The thumb works a baby nail clipper through this lever. It turns on a 1.5 mm cross pin in the end of a post. All distances are from the pin's axis.

- Post: 3 mm across, ending 2 mm beyond the pin. It stays upright while the lever swings over it.
- Jaw: 9 mm wide, with a flat face that pushes toward the pin with about 44 N.
- Stowed: the lever lies flat on that face, 2 mm from the pin, and must stay there by itself. Its tip lies in a handle recess 9 mm wide, which ends at 37.8 mm. Leave 3 mm there for a fingernail.
- Cutting: turned over, it rests at a slope with the face at 1.7 mm, and must push it to 3.2 mm before lying level.
- The post then pulls 175 N. The thumb, at 29 mm, may give 25 N at most.
- It must also bear 25 N at its tip.
- Damp hands; 200,000 a year.

Pushing the jaw 1.5 mm away with a thumb calls for a cam, and I get two by turning up ears on a forked strip. The lever is 420 stainless, 1.5 mm thick and 8 mm wide, blanked about 14 mm wide at the ears and pressed, then hardened against wear on the cams.

Each ear has a 35 degree ramp 1.7 mm from the pin, on which the lever rests open. A rounded shoulder follows, with its top at 3.3 mm. In the cut it bears 2.3 mm behind the pin. With oiled friction that acts as 2.9 mm, so the thumb gives 175 x 2.9 / 26.1 = 19 N.

The toe of the fork stands 2.5 mm from the pin and the flat back 2 mm, so the jaw's push keeps the lever stowed. The arm reaches 34.5 mm, which leaves 3.3 mm for a fingernail. Notches let the ears' bends run out without tearing. At that section 25 N on the tip gives roughly 300 MPa, before the notch's own stress rise.

In the cut the thumb presses the flat back, where square blanked edges would dig into it. So the arm's edges have a 0.2 mm radius on both sides. On the back it stops 8.9 mm from the pin, where the ears' bends have run out, well clear of the thumb at 29 mm.

The model, in FreeCAD:

```python
"""Lever, lying as stowed, with its ears up. The origin is on its back, under the pin."""

import FreeCAD as App
import Part
from FreeCAD import Vector
from math import cos, radians, tan

LEVER_L, LEVER_W, LEVER_T, TIP_R, ARM_R = 34.5, 8, 1.5, 0.8, 0.2
NOSE_L, FORK_L, FORK_W, PRONG_R = 1.7, 3.7, 3.3, 0.5
EAR_L, EAR_R, FLARE_L = 6.4, 0.75, 2.5
NOTCH_L, NOTCH_X, NOTCH_R = 7.1, 4.4, 1
CREST_L, CREST_R = 3.3, 0.5
PIN_H, RAMP_H, CAM_H, RAMP = 2, 1.7, 3.3, 35  # pin to the back, the ramp and the cam's top, and the ramp's angle
TOE_R, NOSE_R, CAM_R = 0.3, 1, 1
PIN_HOLE, SINK_D = 1.6, 2.2  # running holes in ears and post, and the pin's countersunk head
CAM_L = (CAM_H - RAMP_H / cos(radians(RAMP))) / tan(radians(RAMP))  # where the ramp ends, in the shoulder that bears in the cut


def edges_at(shape, *middles):
    """The shape's edges that have their middles at these points."""
    return [e for e in shape.Edges if any(e.CenterOfMass.distanceToPoint(Vector(*m)) < 1e-4 for m in middles)]


def ramp_height(y):
    """Of the cam's long ramp above the lever's back."""
    return PIN_H + RAMP_H / cos(radians(RAMP)) - y * tan(radians(RAMP))


def cam_profile():
    """An ear from the side: the toe that keeps the lever stowed, the nose, the ramp, the cam's shoulder and the crest."""
    top = PIN_H + CAM_H
    corners = {(NOSE_L, 0): TOE_R, (NOSE_L, ramp_height(NOSE_L)): NOSE_R, (-CAM_L, top): CAM_R, (-CREST_L, top): CREST_R}
    points = [(-EAR_L, 0), *corners, (-EAR_L, LEVER_T), (-EAR_L, 0)]
    outline = Part.makePolygon([Vector(-LEVER_W, y, z) for y, z in points])
    cam = Part.Face(outline).extrude(Vector(2 * LEVER_W, 0, 0))
    for corner, radius in corners.items():
        cam = cam.makeFillet(radius, edges_at(cam, (0, *corner)))
    return cam


def bend_section(y, w, r):
    """The outside of the ears' bends, w wide, across the lever at y."""
    flat, mid = w / 2 - r, r * cos(radians(45))
    left, right = Vector(-flat, y, 0), Vector(flat, y, 0)
    left_top, right_top = Vector(-w / 2, y, r), Vector(w / 2, y, r)
    return Part.Wire([
        Part.LineSegment(left, right).toShape(),
        Part.Arc(right, Vector(flat + mid, y, r - mid), right_top).toShape(),
        Part.LineSegment(right_top, left_top).toShape(),
        Part.Arc(left_top, Vector(-flat - mid, y, r - mid), left).toShape(),
    ])


def lever_form():
    """The lever as pressed."""
    bend_r, flared = EAR_R + LEVER_T, LEVER_W + 2 * FLARE_L
    side, root_y = LEVER_W / 2, -EAR_L - FLARE_L

    # Flat arm, its edges rounded on both sides, for in the cut the thumb presses its back
    arm = Part.makeBox(LEVER_W, LEVER_L - EAR_L - FLARE_L, LEVER_T, Vector(-side, -LEVER_L, 0))
    arm = arm.makeFillet(TIP_R, edges_at(arm, (-side, -LEVER_L, LEVER_T / 2), (side, -LEVER_L, LEVER_T / 2)))
    rims = [
        e for e in arm.Edges
        if abs(e.CenterOfMass.z - LEVER_T / 2) > 0.1 and e.CenterOfMass.y < root_y - 0.1
    ]
    arm = arm.makeFillet(ARM_R, rims)

    # Its root, rounded on the ears' side only
    root = Part.makeBox(LEVER_W, FLARE_L, LEVER_T, Vector(-side, root_y, 0))
    root_mid = root_y + FLARE_L / 2
    root = root.makeFillet(ARM_R, edges_at(root, (-side, root_mid, LEVER_T), (side, root_mid, LEVER_T)))

    # The ears' bends run out into the root
    sections = [bend_section(y, w, bend_r) for y, w in ((-EAR_L, LEVER_W), (root_y, flared))]
    root = root.common(Part.makeLoft(sections, True, True))

    # Two ears, turned up as cams
    ears = Part.makeBox(LEVER_W, 4 * EAR_L, 2 * LEVER_W, Vector(-side, -2 * EAR_L, 0))
    ears = ears.makeFillet(bend_r, edges_at(ears, (-side, 0, 0), (side, 0, 0)))
    inside = side - LEVER_T
    gap = Part.makeBox(2 * inside, 4 * EAR_L, 2 * LEVER_W, Vector(-inside, -2 * EAR_L, LEVER_T))
    gap = gap.makeFillet(EAR_R, edges_at(gap, (-inside, 0, LEVER_T), (inside, 0, LEVER_T)))
    ears = ears.cut(gap).common(cam_profile())

    # Fork for the post, with rounded prongs, and a relief notch behind each ear
    fork = Part.makeBox(FORK_W, 2 * FORK_L, LEVER_W, Vector(-FORK_W / 2, -FORK_L, 0))
    fork = fork.makeFillet(EAR_R, edges_at(fork, *[(x, -FORK_L, LEVER_W / 2) for x in (-FORK_W / 2, FORK_W / 2)]))
    plan = Part.makeBox(LEVER_W, LEVER_L + NOSE_L, LEVER_W, Vector(-side, -LEVER_L, 0)).cut(fork)
    prongs = [(x, NOSE_L, LEVER_W / 2) for x in (-side, -FORK_W / 2, FORK_W / 2, side)]
    plan = plan.makeFillet(PRONG_R, edges_at(plan, *prongs))
    for x in (NOTCH_X, -NOTCH_X):
        plan = plan.cut(Part.makeCylinder(NOTCH_R, LEVER_W, Vector(x, -NOTCH_L, 0)))

    return root.fuse(ears).common(plan).fuse(arm)


pin = Vector(LEVER_W / 2, 0, PIN_H)
inward = Vector(-1, 0, 0)
hole = Part.makeCylinder(PIN_HOLE / 2, 2 * LEVER_W, pin, inward)
sink = Part.makeCone(SINK_D / 2, 0, SINK_D / 2, pin, inward)
lever = lever_form().cut(hole.fuse(sink)).removeSplitter()

result = lever
Part.show(result)
```
